Three servo motors close the back of a robot's gearbox, and something has to hold them at the right centres. Origin: the gearbox axis, with x to the right and y up as seen from inside the gearbox. The casing's face is 198 mm square, with eight M6 threads at 92 mm radius, 10° either side of each square direction, and 8 mm dowels at (−87, 57) and (87, −57). The motor flanges stand 20 mm behind it.

Motors are 80 mm square, with a 70 mm pilot and four M6 on 92. Their centres are (45.1, 45.1), (42.4, −42.4) and (−42.4, −42.4). The first has a bearing sleeve, 44 mm press fit with a 48 mm rim, its shoulder 8 mm in from the flange. The others' gears, up to 48 mm across, must pass through. On the axis a turning screw head, 10 mm wide, stands 4 mm into your space. A hose guide screws into the middle of the +x edge, M8. Grease inside. 1,000 a year.

The loads are small, but the centre distances decide how the gears mesh. So this is one 20 mm steel plate, cut by laser from ground stock to 198 mm square with rounded corners. The two dowel holes are made first. The three motor pilots and the sleeve's seat are then bored from them in one set-up.

The first pilot is 8 mm deep, so that the sleeve's rim sits inside it. The other two are 4.5 mm deep, each with a 52 mm hole that passes a 48 mm gear with 2 mm to spare all round.

The motor screws go into blind threads, so no grease creeps out along them. On the axis a 16 mm recess, 6 mm deep, clears the turning screw head. About 3 mm of steel remains between it and the nearest blind hole.

The model, in CadQuery:

```python
"""Motor plate. The motors' flanges lie on z = 0, and z runs toward the gearbox, whose casing meets the plate at z = 20."""

import math
import cadquery as cq

PITCH = {3: 0.5, 4: 0.7, 5: 0.8, 6: 1, 8: 1.25, 10: 1.5, 12: 1.75, 20: 2.5}
TAP_DRILL = {3: 2.5, 4: 3.3, 5: 4.2, 6: 5, 8: 6.8, 10: 8.5, 12: 10.2, 20: 17.5}
CLEARANCE = {3: 3.4, 4: 4.5, 5: 5.5, 6: 6.6, 8: 9, 10: 11, 12: 13.5, 20: 22}
DRILL_POINT = 118
LEAD_IN = 0.5


def polar(radius, angle):
    return radius * math.cos(math.radians(angle)), radius * math.sin(math.radians(angle))


def circle_of(count, diameter, first=None):
    first = 180 / count if first is None else first
    return tuple(polar(diameter / 2, first + 360 * k / count) for k in range(count))


def tapped(m, thread, depth):
    """A tapped hole from the origin along +z. It has its major diameter as deep as the thread."""
    r = TAP_DRILL[m] / 2
    point = r / math.tan(math.radians(DRILL_POINT / 2))
    return (
        cq.Workplane("XZ")
        .polyline([(0, 0), (m / 2, 0), (m / 2, thread), (r, thread), (r, depth), (0, depth + point)])
        .close()
        .revolve(360, (0, 0), (0, 1))
    )


# module, teeth
ELBOW_WHEELS = {"J4": (1.25, 82), "J5": (1.5, 55), "J6": (1.5, 50)}
ELBOW_PINIONS = {"J4": (1.25, 20), "J5": (1.5, 25), "J6": (1.5, 30)}
WRIST_MOTOR_AT = {
    axis: polar(ELBOW_WHEELS[axis][0] * (ELBOW_WHEELS[axis][1] + ELBOW_PINIONS[axis][1]) / 2, a)
    for axis, a in (("J4", 45), ("J5", -45), ("J6", -135))
}
MOTOR_PILOT = 70
MOTOR_SCREWS = circle_of(4, 92)
PINION_WAY = 52
QUILL_BORE = 44
QUILL_SHOULDER = 8
PILOT_DEPTH = 4.5
MOTOR_PLATE_T = 20
MOTOR_PLATE = (198, 46)  # square, corner radius
PLATE_SCREWS = tuple(polar(92, a + b) for a in range(0, 360, 90) for b in (-10, 10))
PLATE_DOWELS = ((-87, 57), (87, -57))  # they hold the three centre distances
DOWEL_D = 8
HOSE_STUD = 12

MOTOR_STATIONS = list(WRIST_MOTOR_AT.values())

plate = (
    cq.Workplane("XY")
    .box(MOTOR_PLATE[0], MOTOR_PLATE[0], MOTOR_PLATE_T, centered=(True, True, False))
    .edges("|Z")
    .fillet(MOTOR_PLATE[1])
)

# motor pilots, with a lead-in
plate = (
    plate
    .cut(cq.Workplane("XY").pushPoints(MOTOR_STATIONS[:1]).circle(MOTOR_PILOT / 2).extrude(QUILL_SHOULDER))
    .cut(cq.Workplane("XY").pushPoints(MOTOR_STATIONS[1:]).circle(MOTOR_PILOT / 2).extrude(PILOT_DEPTH))
    .faces("<Z")
    .edges(cq.selectors.RadiusNthSelector(-2))
    .chamfer(LEAD_IN)
)

# quill seat, with a lead-in at the shoulder
plate = (
    plate
    .cut(cq.Workplane("XY").pushPoints(MOTOR_STATIONS[:1]).circle(QUILL_BORE / 2).extrude(MOTOR_PLATE_T + 0.5))
    .edges(cq.selectors.RadiusNthSelector(0))
    .edges("<Z")
    .chamfer(LEAD_IN)
)

# ways for the pinions
plate = plate.cut(
    cq.Workplane("XY").pushPoints(MOTOR_STATIONS[1:]).circle(PINION_WAY / 2).extrude(MOTOR_PLATE_T + 0.5)
)

# motor screws
motor_screw = tapped(6, 14, 16).val()
plate = plate.cut(
    cq.Workplane("XY")
    .pushPoints([(x + dx, y + dy) for x, y in MOTOR_STATIONS for dx, dy in MOTOR_SCREWS])
    .eachpoint(lambda loc: motor_screw.moved(loc))
)

# room for the shaft's end screw
plate = plate.cut(  # lies between the motors' blind holes
    cq.Workplane("XY").workplane(offset=14).circle(16 / 2).extrude(MOTOR_PLATE_T - 14)
)

# plate screws and dowels
plate = (
    plate
    .cut(cq.Workplane("XY").pushPoints(PLATE_SCREWS).circle(CLEARANCE[6] / 2).extrude(MOTOR_PLATE_T + 1))
    .cut(cq.Workplane("XY").pushPoints(PLATE_DOWELS).circle(DOWEL_D / 2).extrude(MOTOR_PLATE_T + 1))
)

# hose guide
hose_thread = HOSE_STUD + 2
plate = plate.cut(
    tapped(8, hose_thread, hose_thread + math.ceil(2.5 * PITCH[8]))
    .rotate((0, 0, 0), (0, 1, 0), -90)
    .translate((MOTOR_PLATE[0] / 2, 0, MOTOR_PLATE_T / 2))
)

result = plate
```
